A hydraulic hose feeds the cylinder on a slewing grain boom. It hangs in a loop that must stay clear of the column while this turns through 270°. The part holds the loop out behind the column's head.

- It is fixed to an upright round shell, 212 mm across, at the head of the column.
- The hose is 16 across. Its loop crosses about 410 behind the column's axis, and the arm must come within 60 of its centre.
- Load: the hose's weight, and 500 N if it snags or someone pulls on it.
- The works already saws steel sections for the machine's frame and wants no new sizes.
- Needed: 200 a year, outdoors.

Any stiff bar would do here, so cost decides: 320 mm of 50.8 × 88.9 × 4.76 mild steel box, a size that the frame uses, sawn square at both ends and drilled once.

From the shell's surface, 106 from the axis, the arm reaches 426. That is about 16 past the middle of the hose, within the limit.

A plain bar of 250 would come within the limit too, but it would end about 46 short of the hose's side, with nothing to hold it by. So the arm is 320 long and drilled 9 through one upright side, 35 from the outer end, for an M8 × 20 bolt, a lock nut and a lined clip for a 16 hose. The nut goes in through the open end. The clip holds the hose about 20 beyond the bolt, 411 from the axis, where its whole width lies beside the arm and clear of the sawn edge.

The loop must then pass beside the arm, on the side away from the boom. Its present course, about 18 from the arm's middle, would run into the arm, so the hose's designer is asked to move it about 18 further to that side.

The taller side stands upright. A pull of 500 N at the end gives 160 Nm and a stress of 160,000 / 28,200 = 5.7 MPa. The section is far stronger than needed and weighs 3.0 kg, which is the price of using a frame size.

The square end meets a round shell. Across the 50.8 width the gap grows to only 3 mm at the edges, which the weld fills, so the end needs no shaping.

CAD program (OpenSCAD, mm):

```openscad
// Hose arm. z runs level out from the shell's surface, 106 from the column's axis; y is up, and x points away from the boom.

$fn = 96;
eps = 0.01;

RAIL = [50.8, 88.9, 4.76];  // box section: width, height, wall
ARM_L = 320;
CLIP_AT = 285;
CLIP_HOLE = 9;  // the hose's clip is bolted on with an M8

module oblong(w, h, r) {
    offset(r = r)
        square([w - 2 * r, h - 2 * r], center = true);
}

// Box section (width, height, wall) along z.
module box_tube(section, length) {
    w = section[0];
    h = section[1];
    wall = section[2];
    difference() {
        linear_extrude(height = length)
            oblong(w, h, 1.5 * wall);
        translate([0, 0, -eps])
            linear_extrude(height = length + 2 * eps)
                oblong(w - 2 * wall, h - 2 * wall, 0.5 * wall);
    }
}

module hose_arm() {
    difference() {
        box_tube(RAIL, ARM_L);
        // through one side only
        translate([15, 0, CLIP_AT])
            rotate([0, 90, 0])
                cylinder(d = CLIP_HOLE, h = 15);
    }
}

hose_arm();
```
